Small clear cover for a camera flash. White LEDs sit behind it and fire in bursts of up to half a second. Each camera has two, so plan for 80,000 a year.

It drops from the front into a pocket 3.2 x 7.2 mm with 0.3 mm corners. The pocket is 1.3 mm deep, measured from the top of a raised bezel. Its floor is a ledge round an opening of 2.2 x 6 mm, through which the light comes.

The camera is turned by fingertip and slides in and out of a bag. The cover should therefore not stand above the bezel, and its edges shouldn't catch. It stays in for good.

Clear polycarbonate passes white light and stands knocks better than acrylic, so the cover is moulded in it.

At 3 x 7 mm it has 0.1 mm of play a side, enough for a thin line of glue. It rests on a ledge about 0.4 to 0.5 mm wide, outside the light's opening.

The thickness is 1.1 mm in a pocket of 1.3, so the face lies 0.2 mm below the bezel. The bezel then takes the rubbing in a bag. A 0.15 mm chamfer breaks the front edge.

The mould parts at the back face. The gate enters there too, beyond the LEDs, where its mark stands free in the opening and leaves the front clean.

CAD program (build123d, mm):

```python
"""Flash cover."""

from build123d import *

DRAFT = 0.6
FLASH_W = 3
FLASH_H = 7


def rect(x0, x1, y0, y1):
    return [(x0, y0), (x1, y0), (x1, y1), (x0, y1)]


def outline(points, radius=0):
    """A face from corners (x, y) or (x, y, corner radius), facing +z."""
    if sum(a[0] * b[1] - a[1] * b[0] for a, b in zip(points, points[1:] + points[:1])) < 0:
        points = points[::-1]
    face = Face(Wire.make_polygon([p[:2] for p in points]))
    for p in points:
        if r := p[2] if len(p) > 2 else radius:
            face = face.fillet_2d(r, [face.vertices().sort_by_distance((*p[:2], 0))[0]])
    return face


def prism(points, root, tip, taper=DRAFT, radius=0, mode=Mode.ADD, on=Plane.XY):
    """Extrudes an outline from the level root to the level tip, narrowing by its draft."""
    face = outline(points, radius)
    face = on.offset(root) * (face if tip > root else -face)
    extrude(face, amount=abs(tip - root), taper=taper, mode=mode)


with BuildPart() as cover:
    prism(rect(-FLASH_W / 2, FLASH_W / 2, -FLASH_H / 2, FLASH_H / 2), 0, 1.1, 0, 0.3)
    chamfer(cover.edges().group_by(Axis.Z)[-1], 0.15)

result = cover.part
```
